This is the inner bone of a robotic thumb. Datum: its hinge; x along the hand, y outward, with the thumb open beside the index finger.

- It turns on a 7 mm thick mount with a 3 mm hinge pin. The mount's notch takes a 3 mm stop pin, at (10.6, -2.8).
- In this pose it must also rest on a fixed rim at x = -11 to -6.2. The rim has 14.5 mm radius about an axis along x, 18 mm below the hinge.
- The closing cord pulls with 190 N and is tied at (22, 4).
- A nylon thumb tip, 38 mm long, starts at (36, 13.8) and points along x. At most 8 mm of its thickness is yours. A 2 mm pin parallel to the hinge, 23 mm into the tip, holds it on.
- A return spring, 5 mm across and 18.5 mm long as fitted, must fit inside, with its cord.
- The pad, 30 mm into the tip, takes 50 N.

A rubber skin leaves 15 mm of width. 30 a year.

The tip leaves only 8 mm, so I run a round tang of 7.5 mm into it, 27 mm long. Bored 5.4 mm for the spring, it sees 50 N x 30 mm at its root, which is 50 MPa. That is easy for 7075. In nylon even a solid tang would see 36 MPa, close to what it bears, and the spring would have no place.

At the other end two cheeks of 2.4 mm straddle the mount in a 7.2 mm slot, 12 mm wide in all. Pressed steel pins serve as hinge, stop and cord anchor. A 2.2 mm hole leads the return cord from the fork to the spring.

One cheek runs on behind the hinge as a heel, with 0.2 mm to the rim, and takes the open thumb's rest. The other is cut away there.

The outline is milled in the flat, then tang and fork from the ends.

CAD program (FreeCAD, mm):

```python
"""Thumb proximal. The hinge, which is the brief's datum, lies at x = 82, y = 18 here."""

import math

import FreeCAD as App
import Part
from FreeCAD import Vector

STOP_D = 2
CHANNEL_D = 2.2
THUMB_RANGE = (-45, 15)
THUMB_ANCHOR = (104, 22)
SECTOR_R = 14.5
HEEL_X = 72
HEEL_GAP = 0.2
THUMB_AXIS = (82, 18)
THUMB_STOP = (11, -30)
THUMB_PIN_D = 3
THUMB_CHEEK = 6
THUMB_FORK = 7.2
THUMB_JOINT, THUMB_CROTCH, TANG_D, TANG_L, TANG_PIN_X = (118, 31.8), 108, 7.5, 27, 23
TANG_BORE = 5.4
THUMB_SEAT = -4
X, Z = Vector(1, 0, 0), Vector(0, 0, 1)
PRESS = 0.02


def polar(r, angle):
    return r * math.cos(math.radians(angle)), r * math.sin(math.radians(angle))


def polygon(points, z=0):
    """A face through points (x, y) at height z. A third number rounds that corner."""
    corners = []
    for before, here, after in zip(points[-1:] + points[:-1], points, points[1:] + points[:1]):
        p, size = Vector(here[0], here[1], z), here[2] if len(here) > 2 else 0
        a = (Vector(before[0], before[1], z) - p).normalize()
        b = (Vector(after[0], after[1], z) - p).normalize()
        half = a.getAngle(b) / 2
        reach = size / math.tan(half)
        middle = p + (a + b).normalize() * (size * (1 / math.sin(half) - 1))
        corners.append((p + a * reach, middle, p + b * reach, size))
    edges = []
    for (start, middle, end, size), following in zip(corners, corners[1:] + corners[:1]):
        if size > 0:
            edges.append(Part.Arc(start, middle, end).toShape())
        edges.append(Part.LineSegment(end, following[0]).toShape())
    return Part.Face(Part.Wire(edges))


def plan(points, z0, z1):
    """An outline in x and y, from z0 to z1."""
    return polygon(points, z0).extrude(Z * (z1 - z0))


def boss(at, way, d, length):
    return Part.makeCylinder(d / 2, length, Vector(*at), way)


def thumb_stop_pin():
    x, y = polar(THUMB_STOP[0], THUMB_STOP[1] + THUMB_RANGE[1])
    return THUMB_AXIS[0] + x, THUMB_AXIS[1] + y


def make_thumb_proximal():
    """A fork on the mount, with a heel on one cheek, and a hollow tang that holds the return spring."""
    (x, y), (jx, jy), (ax, ay), fork = THUMB_AXIS, THUMB_JOINT, THUMB_ANCHOR, THUMB_FORK / 2
    low, high, sole = jy - 4.8, jy + 3.9, math.sqrt(SECTOR_R ** 2 - fork ** 2) + HEEL_GAP
    part = plan([(HEEL_X, sole, 0.5), (x - 4.6, sole, 4), (x + 12.5, y - 7.4, 4), (ax + 2.8, ay - 0.8, 2.5), (ax + 3.6, low, 3.3), (jx, low), (jx, high), (jx - 12, high, 20), (HEEL_X, y + 0.2, 2)],
                -THUMB_CHEEK, THUMB_CHEEK)
    part = part.cut(Part.makeBox(x - 4.6 - HEEL_X, jy, THUMB_CHEEK, Vector(HEEL_X, 0, -THUMB_CHEEK)))
    part = part.fuse(boss((jx, jy, 0), X, TANG_D, TANG_L)).removeSplitter()
    part = part.cut(Part.makeBox(THUMB_CROTCH - HEEL_X, 2 * jy, THUMB_FORK, Vector(HEEL_X, 0, -fork)))
    part = part.cut(boss((jx + THUMB_SEAT, jy, 0), X, TANG_BORE, TANG_L - THUMB_SEAT))
    part = part.cut(boss((x, jy, 0), X, CHANNEL_D, jx + THUMB_SEAT - x))  # way of the return cord
    for at, d in ((THUMB_AXIS, THUMB_PIN_D), (thumb_stop_pin(), THUMB_PIN_D), (THUMB_ANCHOR, STOP_D), ((jx + TANG_PIN_X, jy), STOP_D)):
        part = part.cut(boss((*at, -THUMB_CHEEK), Z, d - PRESS, 2 * THUMB_CHEEK))
    return part.removeSplitter()


result = make_thumb_proximal()
Part.show(result)
```
